- Right half of a toy robot's head and torso. Datum: seam x 0 (right positive), waist axis y 0 (back positive), floor z 0; mm.
- Left half: 5.4 bosses for 2.6 x 8 screws at y/z -38.5/149.5, 33.5/148, 26.5/75, ending at x -13, -3, 0; 3.32 sockets at y ±33.2, z 66.9.
- Turns 13° each way on a deck rim 71 across, z 61.9–63.5, above a 60 drum; rim notched for a stop. A 5.2 bush, 15.3 out, drives it.
- Arm: 8 hub at z 98.3, 24 drum from x 35.8.
- Ear: 38 across, y -2, z 132.5, seat x 35.5, 2.2 screw.
- Battery tray: 3 mm pegs at y -18 and 12, z 157.7, x 27.5–31.
- Half openings: visor 82 x 49, lid 52 wide, chest panel 49 x 27, forehead window 8.8 x 7.6, rear switch knob 6.6 x 5.6 with 4 travel (its switch, 12.7 x 6.9 x 8, sits inside).
- Falls from 0.85 m.
- 100,000 yearly.

Everything inside is trapped between two halves, so this one is an open ABS moulding that draws straight off the seam. ABS takes falls well and gives a good visible surface. Walls are 1.6 mm.

The left bosses end at different depths. Three tubes therefore reach across the seam to meet them, and each has a 5.2 mm well that lets a short 8 mm screw sit deep inside. Two pegs of 3.4 mm press into the left half's sockets and hold the waist shut. A lip behind the seam lines up the edges.

A groove runs round the deck's rim with 0.14 mm above and below at the rim's edge, and carries the torso. A slotted lug takes the bush. A 5 mm rib in the groove meets the rim's notch 0.6° past the working turn, so a forced twist does not load the bush further.

Flat pockets seat ear and arm. The arm's hub runs in a bearing 5.7 mm long, and sockets of 3.2 mm hold the tray's pegs.

The model, in build123d:

```python
"""Right shell. It is drawn at +x, where the brief has it, and mirrored at the end: the finished solid lies at -x, so its x runs opposite to the brief's."""

import functools
import math
from build123d import *

WALL = 1.6
THIN = 1.4  # wall of the small mouldings
DRAFT = 1
LEAST_DRAFT = 0.6  # ribs, bores and long bosses
PLAY = 0.15  # a side, in running fits
GAP = 0.1  # a side, between pieces that stand still
LEAD = 0.3  # lead-in chamfers
FAR = 60  # longer than any feature that runs into a wall
PILOT_D = 1.8
PILOT_LEAD = 0.05
CLEAR_D = 2.4
BODY_PILOT_D = 2.1
BODY_CLEAR_D = 2.8
BODY_BOSS_D = 5.4
BODY_HEAD_ROOM_D = 5.2
HEAD_R, HEAD_Y, HEAD_Z = 44, 5, 132.2
SNOUT = [  # y, half width, bottom, top
    (-3, 44.2, 88.9, 175.6),
    (-11, 44.4, 91.2, 173.9),
    (-19, 44.5, 94.2, 171.3),
    (-27, 44.6, 97.2, 168),
    (-35, 44.7, 100, 164.6),
    (-43, 44.7, 102.5, 161.4),
    (-51, 44.6, 104.6, 158.6),
    (-59, 44.5, 106.3, 156.2),
]
CROWN = 0.0013  # sets how much the flats of a section fall away from the seam; the longer the flat, the steeper the fall
FACE_Y, FACE_Z, FACE_LEAN, RIM_R = -47.5, 131, 6, 1.2
VISOR_A = 41.2
VISOR_B = 24.6
VISOR_BACK = 3.7
MASK_BACK = VISOR_BACK + THIN
FACE_LUG_X, FACE_LUG_H = 37, 18
WINDOW_W = 8.8
WINDOW_Y = -42.8
WINDOW_L = 7.6
WINDOW_TOP = 164.2
BROW_Z = 159.6
BODY_SCREWS = [(-38.5, 149.5, 13), (33.5, 148, 3), (26.5, 75, 0)]  # y, z, and x of the seat
BODY_PILOT_DEPTHS, SPIGOT_L = [22, 19, 12], 1.2  # each boss stands in the end of its screw tube
LAP_OUT, LAP_T, LAP_L = 0.95, 1, 1.5  # the seam's step: the left shell's outer edge, and the right shell's lip behind it
HEAD_LAP, TORSO_LAP, CHIN_LAP = (-22, 33), (80, 96), 7  # where it runs: degrees up the back of the head, z on the torso, and its length under the chin
SEAM_PEGS = [(-33.2, 66.9), (33.2, 66.9)]  # y and z: they hold the waist's bearing shut
SEAM_PEG_D, SEAM_PEG_L, SEAM_PEG_GRIP, SEAM_BLOCK, SEAM_CORE_D, SEAM_CORE_L = 3.4, 3.5, 0.08, (6, 5.2), 1.5, 7
LID_X, LID_FRONT, LID_SEAM, LID_STEP_Y, LID_LOW = 26, -37, 161.2, 8, 155
TRAY_TOP = 158.5
DECK_HALF = 27.5
TRAY_PEGS, TRAY_PEG_D, TRAY_PEG_L = (-18, 12), 3, 3.5
EAR_Y = -2
EAR_Z = 132.5
EAR_X = 35.5
EAR_R = 19
EAR_PEG_UP, EAR_PEG_D = 17, 3  # the left ear's peg; only the left shell has a hole for it
NOTCH_FRONT, NOTCH_TOP, NOTCH_BACK = -6, 24, {"left": 16.5, "right": 7}
TORSO_R, TORSO_TOP, FLANGE_R, FLANGE_Z, FLANGE_TOP, FLANGE_EDGE, NECK_BLEND = 33, 109, 37.5, 60, 69.5, 0.9, 2
LEDGE_FALL = 0.6  # level rings are slightly conical, for draft
DECK_Z = 61.9
DECK_TOP = 63.5
FRAME_R = 30
FORK_X, FORK_W, FORK_Z, FORK_T, FORK_FLARE = 12.8, 14, 65.7, 2, 1  # the slotted lug that the bush (the waist's shoe) twists
SHOE_D = 5.2
WAIST_STOP_R = 32
WAIST_STOP_W = 5
PANEL = [(0, 70), (24.5, 70.4), (24.5, 82), (8.3, 97), (0, 97.2)]
PANEL_BACK_R = 29.7
PANEL_BACK_Y = -16.5
SWITCH_DIP, SWITCH_SEAT = 30, 32.2  # under the back of the head; the seat's distance from its centre
SWITCH_BODY = (12.7, 6.9, 8)
SWITCH_TRAVEL = 4
KNOB = (6.6, 5.6, 7.2)
KNOB_ROOM = 0.4
SHOULDER_Z = 98.3
DRUM_R = 12
HUB_D = 8
BEARING_D = 12
BEARING_X = 29.8
POST_X = 15.3
X = Vector(1, 0, 0)
FOOT = (Align.CENTER, Align.CENTER, Align.MIN)
CUT = Mode.SUBTRACT


def sin(degrees):
    return math.sin(math.radians(degrees))


def cos(degrees):
    return math.cos(math.radians(degrees))


def tan(degrees):
    return math.tan(math.radians(degrees))


FACE = Plane(origin=(0, FACE_Y, FACE_Z), x_dir=X, z_dir=(0, -cos(FACE_LEAN), -sin(FACE_LEAN)))
RIM = Plane(FACE.location * Rot(0, DRAFT, 0))  # the half of the rim at +x, where the shell is drawn, falls back by its draft
SWITCH = Plane(origin=(0, HEAD_Y, HEAD_Z), x_dir=X, z_dir=(0, cos(SWITCH_DIP), -sin(SWITCH_DIP))).offset(SWITCH_SEAT)


def boss(at, way, d, length, mode=Mode.ADD, draft=0):
    """A round boss, peg or hole, d across at its start, that narrows along its way by draft (or widens, if that is negative)."""
    with Locations(Plane(origin=at, z_dir=way)):
        if draft:
            Cone(d / 2, d / 2 - length * tan(draft), length, align=FOOT, mode=mode)
        else:
            Cylinder(d / 2, length, align=FOOT, mode=mode)


def pilot(at, way, depth, d=PILOT_D, mode=CUT):
    """The hole for a thread-forming screw, with a little draft."""
    boss(at, way, d + PILOT_LEAD, depth, mode, LEAST_DRAFT)


def lead_in(at, way, d, mode=CUT):
    """The chamfer at the mouth of a bore."""
    boss(at, way, d + 2 * LEAD, LEAD + GAP, mode, 45)


def pad(plane, sketch, length, mode=Mode.ADD, draft=0):
    """A sketch on a plane, extruded along the plane's normal (against it, if length is negative)."""
    for face in (plane * sketch).faces():
        way = plane.z_dir * math.copysign(1, length)
        extrude(face if face.normal_at().dot(way) > 0 else -face, abs(length), taper=draft, mode=mode)


def turned(plane, sketch, mode=Mode.ADD, arc=360):
    """A profile (radius, height), revolved about the plane's normal from its x axis on."""
    section = Plane(origin=plane.origin, x_dir=plane.x_dir, z_dir=-plane.y_dir)
    revolve(section * sketch, Axis(plane.origin, plane.z_dir), arc, mode=mode)


def outline(points, grow=0, corner=0):
    with BuildSketch() as sketch:
        Polygon(*(points if sum(a[0] * b[1] - a[1] * b[0] for a, b in zip(points, [*points[1:], points[0]])) > 0 else points[::-1]), align=None)
        if grow:
            offset(amount=grow, kind=Kind.INTERSECTION)
        if corner:
            fillet(sketch.vertices(), corner)
    return sketch.sketch


def both_sides(half):
    """A symmetric outline from its +x half; points on the middle line that lie level with their neighbours are dropped."""
    points = [*half, *[(-x, y) for x, y in half[::-1] if x]]
    return [p for k, p in enumerate(points) if p[0] or points[k - 1][1] != p[1]]


def oblong(x0, x1, y0, y1, corner=0):
    return outline([(x0, y0), (x1, y0), (x1, y1), (x0, y1)], corner=corner)


def slot(a, b, width):
    with BuildSketch() as sketch:
        SlotCenterPoint(((a[0] + b[0]) / 2, (a[1] + b[1]) / 2), b, width)
    return sketch.sketch


def level(z):
    return Plane.XY.offset(z)


def across(x, frame=Plane.XY):
    return Plane(frame.location * Plane.YZ.offset(x).location)


def ahead(y):
    """The upright plane at y; its normal points forward."""
    return Plane.XZ.offset(-y)


def oval(a, b):
    """A section of the head, 2a wide and 2b high: round ends, and flats that are slightly crowned."""
    flat, steps, quarter = max(a - b, 0), 10, []
    for k in range(steps + 1):
        run = (flat + math.pi * b / 2) * k / steps
        turn = min(run / b, math.pi / 2)
        x = flat + b * math.cos(turn) - (run - turn * b)
        quarter.append((x, b * math.sin(turn) * (1 - CROWN * flat * x / a)))
    upper = [(-x, y) for x, y in quarter] + quarter[-2::-1]
    ring = (upper + [(x, -y) for x, y in upper[-2:0:-1]])
    ring = [ring[0], *ring[:0:-1]]
    return Face(Wire([Edge.make_spline([Vector(*p) for p in ring], periodic=True, parameters=list(range(len(ring) + 1)))]))


@functools.cache
def head(inset=0):
    r = HEAD_R - inset
    rows = [(HEAD_Y + r * cos(t), r * sin(t), HEAD_Z - r * sin(t), HEAD_Z + r * sin(t)) for t in (90 - 10.75 * k for k in range(8, -1, -1))]
    rows += [(y, a - inset, low + inset * 1.05, top - inset * 1.05) for y, a, low, top in SNOUT]
    return Solid.make_loft([(ahead(y) * Pos(0, (low + top) / 2) * oval(a, (top - low) / 2)).outer_wire() for y, a, low, top in rows])


def ear_seat(side, grow):
    with BuildSketch() as sketch:
        with Locations((EAR_Y, EAR_Z)):
            Circle(EAR_R + grow)
            add(oblong(NOTCH_FRONT - grow, NOTCH_BACK[side] + grow, 0, NOTCH_TOP + grow))
    return sketch.sketch


def side_pockets(side, wall):
    """Flat seats for the ear and for the shoulder's drum."""
    pad(across(EAR_X - wall), ear_seat(side, 2 * GAP + wall), 15, CUT, -DRAFT)
    boss((EAR_X - wall, 0, SHOULDER_Z), X, 2 * (DRUM_R + 0.5 + wall), 15, CUT, -DRAFT)


@functools.cache
def shell_outside(side):
    """The skin of one half of head and torso, lying at +x."""
    with BuildPart() as skin:
        add(head())
        split(bisect_by=RIM, keep=Keep.BOTTOM)
        fillet(skin.faces().sort_by(Axis.Y)[0].edges(), RIM_R)
        with BuildSketch(Plane.YZ) as torso:
            Polygon((0, FLANGE_Z - LEDGE_FALL), (FRAME_R, FLANGE_Z - LEDGE_FALL), (FLANGE_R, FLANGE_Z + GAP), (FLANGE_R, FLANGE_TOP - LEDGE_FALL / 2), (TORSO_R, FLANGE_TOP + LEDGE_FALL / 2), (TORSO_R, TORSO_TOP), (0, TORSO_TOP), align=None)
            fillet(torso.vertices().group_by(Axis.X)[-1], FLANGE_EDGE)
        revolve(axis=Axis.Z)
        split(bisect_by=Plane.YZ)
        fillet([edge for edge in skin.edges().filter_by(GeomType.BSPLINE) if abs(math.hypot((edge @ 0.3).X, (edge @ 0.3).Y) - TORSO_R) < 0.01], NECK_BLEND)
        side_pockets(side, 0)
        boss((EAR_X, 0, SHOULDER_Z), -X, BEARING_D, EAR_X - TORSO_R + WALL, draft=-DRAFT)
    return skin.part


def lid_opening(gap):
    """The room that the battery lid takes out of the head; it narrows to both sides, for the shells' draft."""
    with BuildPart() as room:
        for x in (-LID_X + gap, 0, LID_X - gap):
            front, seam = (v + gap + abs(x) * tan(DRAFT) for v in (LID_FRONT, LID_SEAM))
            back, top = (v - abs(x) * tan(DRAFT) for v in (FAR, HEAD_Z + HEAD_R + 11))
            with BuildSketch(across(x)):
                Polygon((front, LID_LOW), (LID_STEP_Y, LID_LOW), (LID_STEP_Y, seam), (back, seam), (back, top), (front, top), align=None)
        loft(ruled=True)
    return room.part


def laps(outside, inside, longer=0):
    """Strips along the seam, at the back of the head and of the torso and under the chin, between two depths under the skin."""
    more = math.degrees(longer / HEAD_R)
    low, high = HEAD_LAP[0] - more, HEAD_LAP[1] + more
    with BuildSketch() as strips:
        with BuildLine():
            arcs = [CenterArc((HEAD_Y, HEAD_Z), HEAD_R - depth, low, high - low) for depth in (outside, inside)]
            for end in (0, 1):
                Line(arcs[0] @ end, arcs[1] @ end)
        make_face()
        add(oblong(TORSO_R - inside, TORSO_R - outside, TORSO_LAP[0] - longer, TORSO_LAP[1] + longer))
        (y0, _, z0, _), (y1, _, z1, _) = SNOUT[4:6]
        with Locations(Location((y0, z0), math.degrees(math.atan2(z0 - z1, y0 - y1)))):
            add(oblong(-CHIN_LAP - longer, longer, outside, inside))
    return strips.sketch


@functools.cache
def shell_room(side):
    """All that the core forms in one half shell: its hollow less the bosses and ribs, and the openings on the seam."""
    wall_r, groove_r, bore_r, lip = TORSO_R - WALL, FLANGE_R - WALL, FRAME_R + 2 * PLAY, DECK_TOP + 1.9
    with BuildPart() as room:
        add(head(WALL))
        split(bisect_by=RIM.offset(-WALL), keep=Keep.BOTTOM)
        # The waist's bore, the groove for the frame's rim, the flange's hollow and the torso
        turned(Plane.XY.rotated((0, 0, 180)), outline([
            (0, FLANGE_Z - 3), (bore_r, FLANGE_Z - 2), (bore_r, DECK_Z - GAP - LEDGE_FALL), (groove_r, DECK_Z - GAP), (groove_r, DECK_TOP + GAP), (bore_r, DECK_TOP + GAP + LEDGE_FALL),
            (bore_r, lip), (groove_r, lip + LEDGE_FALL), (groove_r, FLANGE_TOP - WALL - GAP), (wall_r, FLANGE_TOP - WALL - GAP + LEDGE_FALL), (wall_r, TORSO_TOP), (0, TORSO_TOP)]))
        split(bisect_by=across(-1))
        side_pockets(side, WALL)
        # Shoulder bearing
        boss((BEARING_X, 0, SHOULDER_Z), X, BEARING_D, 10, CUT, -DRAFT)
        # Slotted lug for the waist's shoe, with a flared mouth, and the waist's stop in the groove
        half = SHOE_D / 2 + GAP
        mouth = outline([(x, s * y) for s in (1, -1) for x, y in ((FORK_X - GAP, half + FORK_FLARE), (FORK_X + FORK_FLARE, half))[::s]])
        with BuildPart(mode=CUT):
            pad(across(FORK_X), oblong(-FORK_W / 2, FORK_W / 2, FORK_Z - FORK_T / 2, FORK_Z + FORK_T / 2), FLANGE_R - FORK_X, draft=-LEAST_DRAFT)
            for cutter in (mouth, slot((FORK_X, 0), (POST_X + 1, 0), 2 * half)):
                pad(level(FORK_Z - FORK_T), cutter, 2 * FORK_T, CUT)
        pad(across(WAIST_STOP_R), oblong(-WAIST_STOP_W / 2, WAIST_STOP_W / 2, DECK_Z - 1, DECK_TOP + 1), FLANGE_R - WAIST_STOP_R, CUT, -LEAST_DRAFT)
        # Lug behind the face mask
        pad(across(FACE_LUG_X, FACE), oblong(-FACE_LUG_H / 2, FACE_LUG_H / 2, -MASK_BACK - PLAY - THIN, -MASK_BACK - PLAY), 10, CUT, -LEAST_DRAFT)
        # Stops behind the chest panel
        pad(across(PANEL[1][0] - 1.5), oblong(PANEL_BACK_Y + GAP, PANEL_BACK_Y + THIN, PANEL[1][1] + 0.5, PANEL[1][1] + 4), 10, CUT, -LEAST_DRAFT)
        pad(across(2), oblong(-PANEL_BACK_R + 0.8, -PANEL_BACK_R + 2, PANEL[-1][1] + 0.3, PANEL[-1][1] + 2.2), 16, CUT, -LEAST_DRAFT)
        # Sockets for the tray's pegs
        for y in TRAY_PEGS:
            boss((DECK_HALF + GAP, y, TRAY_TOP - WALL / 2), X, TRAY_PEG_D + 2 * THIN, 15, CUT, -DRAFT)
            boss((DECK_HALF, y, TRAY_TOP - WALL / 2), X, TRAY_PEG_D + 2 * GAP, TRAY_PEG_L + 0.3, draft=LEAST_DRAFT)
        # Cradle for the switch: two angles, and a web at its end
        long, wide, high = SWITCH_BODY
        for s in (-1, 1):
            angle = [(s * y, z) for y, z in ((1.4, -GAP), (1.4, -GAP - 1.1), (wide / 2 + 1.35, -GAP - 1.1), (wide / 2 + 1.35, high + 4), (wide / 2 + PLAY, high + 4), (wide / 2 + PLAY, -GAP))]
            pad(across(-2, SWITCH), outline(angle), 36, CUT, -LEAST_DRAFT)
        pad(across(long / 2 + GAP, SWITCH), oblong(-wide / 2 - 0.6, wide / 2 + 0.6, high / 2 - 0.6, high / 2 + 0.6), 25, CUT, -LEAST_DRAFT)
        # Screw bosses on the left; the right shell's screw tubes come from seam_fittings
        for (y, z, seat), depth in zip(BODY_SCREWS, BODY_PILOT_DEPTHS):
            if side == "left":
                boss((seat, y, z), X, BODY_BOSS_D, 40, CUT, -LEAST_DRAFT)
                pilot((seat - 0.5, y, z), X, depth + 0.5, BODY_PILOT_D, Mode.ADD)
        # Blocks on the seam, cored out; sockets and a rebate on the left, pegs and a lip on the right
        for y, z in SEAM_PEGS:
            pad(Plane.YZ, Pos(y, z) * oblong(*[s * size / 2 for size in SEAM_BLOCK for s in (-1, 1)], corner=1.5), TORSO_R, CUT, -LEAST_DRAFT)
            boss((0, y, z), X, SEAM_CORE_D, SEAM_CORE_L)
            if side == "left":
                boss((0, y, z), X, SEAM_PEG_D - SEAM_PEG_GRIP, SEAM_PEG_L + LEAD)
                lead_in((0, y, z), X, SEAM_PEG_D - SEAM_PEG_GRIP, Mode.ADD)
        if side == "left":
            pad(across(-1), laps(LAP_OUT, WALL + LAP_T, 2 * PLAY), LAP_L + 1 + 2 * GAP)
        else:
            add(seam_fittings(), mode=CUT)
        # Openings
        pad(FACE.offset(-WALL - 1), oval(VISOR_A + GAP, VISOR_B + GAP), WALL + 2)
        add(lid_opening(0) - head(2 * WALL))
        pad(ahead(PANEL_BACK_Y - 1), outline(both_sides(PANEL), GAP), 22)
        pad(across(-1), oblong(WINDOW_Y - WINDOW_L / 2 - GAP, WINDOW_Y + WINDOW_L / 2 + GAP, BROW_Z - 3, WINDOW_TOP + 1), WINDOW_W / 2 + GAP + 1, draft=LEAST_DRAFT)
        pad(across(-1, SWITCH), oblong(-KNOB[1] / 2 - 0.25, KNOB[1] / 2 + 0.25, high + 0.5, high + 6), (KNOB[0] + SWITCH_TRAVEL) / 2 + KNOB_ROOM + 1, draft=LEAST_DRAFT)
        boss((BEARING_X - 1, 0, SHOULDER_Z), X, HUB_D + 2 * PLAY + GAP, EAR_X - BEARING_X + 1.5, draft=LEAST_DRAFT)
        boss((EAR_X - WALL - 1, EAR_Y, EAR_Z), X, CLEAR_D, WALL + 1.5)
        if side == "left":
            boss((EAR_X - WALL - 1, EAR_Y, EAR_Z + EAR_PEG_UP), X, EAR_PEG_D + 2 * PLAY, WALL + 1.5)
        split(bisect_by=across(-1))
    return room.part


@functools.cache
def seam_fittings():
    """What reaches across the seam from the right shell, drawn at +x: the screw tubes, each to its boss in the left shell, the lip and the hollow pegs."""
    lip = laps(LAP_OUT + GAP, LAP_OUT + GAP + LAP_T)
    with BuildPart() as fittings:
        for y, z in SEAM_PEGS:
            boss((0, y, z), -X, SEAM_PEG_D, SEAM_PEG_L)
        chamfer(fittings.edges().group_by(Axis.X)[0], LEAD)
        for y, z in SEAM_PEGS:
            boss((0, y, z), -X, SEAM_CORE_D, SEAM_PEG_L, CUT)
        pad(Plane.YZ, lip, -LAP_L)
        pad(Plane.YZ, lip, LID_X, draft=-LEAST_DRAFT)
        for y, z, seat in BODY_SCREWS:
            boss((-seat - SPIGOT_L, y, z), X, BODY_HEAD_ROOM_D + 2.2, FAR, draft=-LEAST_DRAFT)
            boss((-seat, y, z), -X, BODY_BOSS_D + GAP, SPIGOT_L, CUT, -3 * DRAFT)
    return fittings.part


def screw_wells():
    with BuildPart() as wells:
        for y, z, seat in BODY_SCREWS:
            boss((-seat + WALL, y, z), X, BODY_HEAD_ROOM_D, FAR, draft=-LEAST_DRAFT)
            boss((-seat, y, z), X, BODY_CLEAR_D, WALL + 1)
    return wells.part


with BuildPart() as shell:
    add(shell_outside("right"))
    add(shell_room("right"), mode=CUT)
    add(seam_fittings().split(Plane.YZ, Keep.BOTTOM))
    add(screw_wells(), mode=CUT)
    mirror(about=Plane.YZ, mode=Mode.REPLACE)

result = shell.part
```
